We need a seat for the wire drum behind a welding robot. The drum is eight-sided, 470 mm across flats, and weighs 250 kg. It is lowered in by crane and must not walk off while the robot shakes its stand.

Take the drum's centre at the level of the supporting beam's top as datum. The beam is 200 mm wide and runs along x beneath the whole seat. Two of the drum's flats lie parallel to it. An upright plate on each side of the beam, at y = ±100 to ±105, meets the underside over x = ±102. The seat is welded to the beam and to both plates.

The load is 2,500 N. Expect spatter and grinding dust. We build 500 a year.

A drum this heavy needs a flat floor and a low fence. I fold both from one laser-cut sheet of 5 mm S235, which is then painted with the shelf.

The tray is 492 mm square outside and 482 mm inside, so the drum has 6 mm of room on each side. The floor stays flat out to 235 mm from the centre, exactly half the drum's width. A centred drum therefore does not ride on the 6 mm bend radius.

The lips stand 39 mm above the floor. Their ends are mitred by 30 mm and the corners left open, so the four folds do not meet and no corner seam is needed.

The floor overhangs the beam by 135 mm. Even with half the load on each outer edge, the stress is 1,250 × 135 / (470 × 5² / 6) = 86 MPa, without counting the stiffening lips.

CAD program (build123d, mm):

```python
"""Drum tray."""

import math
from collections import namedtuple
from build123d import *

PITCH = {3: 0.5, 4: 0.7, 5: 0.8, 6: 1, 8: 1.25, 10: 1.5, 12: 1.75, 16: 2, 32: 1.5, 50: 3}
TAP_DRILL = {3: 2.5, 4: 3.3, 5: 4.2, 6: 5, 8: 6.8, 10: 8.5, 12: 10.2, 16: 14, 32: 30.5}
LEAD_IN = 0.5
X, Y, Z = Vector(1, 0, 0), Vector(0, 1, 0), Vector(0, 0, 1)
CUT = Mode.SUBTRACT


def at(point, out=Z, x=None):
    """A place at point whose z axis points along out."""
    return Location(Plane(point, x or (Y if abs(out.X) > 0.9 else X), out))


def rim(points):
    """Edges of a closed outline through (u, v) or (u, v, corner radius)."""
    corners = []
    for before, here, after in zip(points[-1:] + points[:-1], points, points[1:] + points[:1]):
        p = Vector(*here[:2])
        if len(here) == 2:
            corners.append([p])
            continue
        u, v = (Vector(*before[:2]) - p).normalized(), (Vector(*after[:2]) - p).normalized()
        half, r = math.acos(u.dot(v)) / 2, here[2]
        corners.append([p + u * (r / math.tan(half)), p + (u + v).normalized() * (r / math.sin(half) - r), p + v * (r / math.tan(half))])
    edges = []
    for corner, following in zip(corners, corners[1:] + corners[:1]):
        if len(corner) == 3:
            edges.append(Edge.make_three_point_arc(*corner))
        if (corner[-1] - following[0]).length > 1e-6:
            edges.append(Edge.make_line(corner[-1], following[0]))
    return edges


def outline(points, plane=Plane.XY):
    """A sketch through those points that faces the way of its plane."""
    points = list(points)
    if sum(a[0] * b[1] - a[1] * b[0] for a, b in zip(points, points[1:] + points[:1])) < 0:
        points.reverse()
    return plane * Face(Wire(rim(points)))


def oblong(u0, u1, v0, v1, radius=0):
    return [(u, v, radius) if radius else (u, v) for u, v in ((u0, v0), (u1, v0), (u1, v1), (u0, v1))]


def turned(profile, place=Location()):
    """A profile of (radius, z) revolved about the z axis of place."""
    return place * Solid.revolve(outline(profile, Plane.XZ), 360, Axis.Z)


def rod(d, z0, z1, place=Location(), bore=0):
    return turned(oblong(bore / 2, d / 2, z0, z1), place)


def prism(points, z0, z1, place=Location()):
    return place * Solid.extrude(outline(points, Plane.XY.offset(z0)), Z * (z1 - z0))


def drill_of(cut):
    """Diameter and full depth of the drill that goes before a tap or reamer."""
    if cut.kind == "tap":
        return TAP_DRILL[cut.size], cut.depth + 3 * PITCH[cut.size]
    return cut.size - 0.2, cut.depth + 2


FACE_CORNER, DRILL_POINT = 10, 140


def cutter(cut):
    size, deep = cut.size, cut.depth
    if cut.kind == "face":
        return prism(oblong(-size[0] / 2, size[0] / 2, -size[1] / 2, size[1] / 2, FACE_CORNER), 0, deep) if isinstance(size, tuple) else rod(size, 0, deep)
    if cut.kind == "spigot":
        return rod(size[0], 0, deep, bore=size[1])
    r = size / 2
    if cut.kind == "bore":
        return turned([(0, 0), (r + LEAD_IN, 0), (r, -LEAD_IN), (r, -deep), (0, -deep)])
    if cut.kind in ("sink", "back") or cut.through:
        return rod(size, -deep, 0)
    core, full = drill_of(cut)
    return turned([(0, 0), (r, 0), (r, -deep), (core / 2, -deep), (core / 2, -full), (0, -full - core / 2 / math.tan(math.radians(DRILL_POINT / 2)))])


def machine(*cuts):
    """Takes the features off the part that is being built."""
    for kinds in (("face", "spigot"), ("bore", "sink", "back"), ("drill", "tap", "ream")):
        if tools := [at(p, cut.out) * cutter(cut) for cut in cuts if cut.kind in kinds for p in cut.spots]:
            add(tools, mode=CUT)


Pan = namedtuple("Pan", "floor flanges thickness radius cuts")  # floor: anticlockwise; flanges: for an edge of the floor, an outline in (along it, height)


def pan_edge(pan, k):
    """The upright plane on an edge of the floor, looking outward, and the edge's length."""
    start, end = (Vector(*pan.floor[n % len(pan.floor)][:2]) for n in (k, k + 1))
    return Plane(start, end - start, (end - start).cross(Z)), (end - start).length


DRUM_PAN, PAN_THICK, PAN_BEND, PAN_LIP, PAN_MITRE, PAN_RELIEF = 492, 5, 6, 44, 30, 3
PAN_FLOOR = DRUM_PAN / 2 - PAN_THICK - PAN_BEND
PAN_SIDE = 2 * (PAN_FLOOR - PAN_RELIEF)
DRUM_TRAY = Pan([tuple(Vector(PAN_FLOOR, end * PAN_SIDE / 2).rotate(Axis.Z, turn))[:2] for turn in range(0, 360, 90) for end in (-1, 1)],
                dict.fromkeys((0, 4, 2, 6), [(0, PAN_LIP - PAN_MITRE), (PAN_MITRE, PAN_LIP, 6), (PAN_SIDE - PAN_MITRE, PAN_LIP, 6), (PAN_SIDE, PAN_LIP - PAN_MITRE)]), PAN_THICK, PAN_BEND, [])
pan = DRUM_TRAY

root = pan.thickness + pan.radius
with BuildPart() as part:
    extrude(outline(pan.floor), pan.thickness)
    for k, points in pan.flanges.items():
        plane, length = pan_edge(pan, k)
        revolve(outline(oblong(0, length, 0, pan.thickness), plane), Axis(plane.origin + Z * root, -plane.x_dir), 90)
        extrude(outline([(0, root), *points, (length, root)], plane.offset(pan.radius)), pan.thickness)
    machine(*pan.cuts)

result = part.part
```
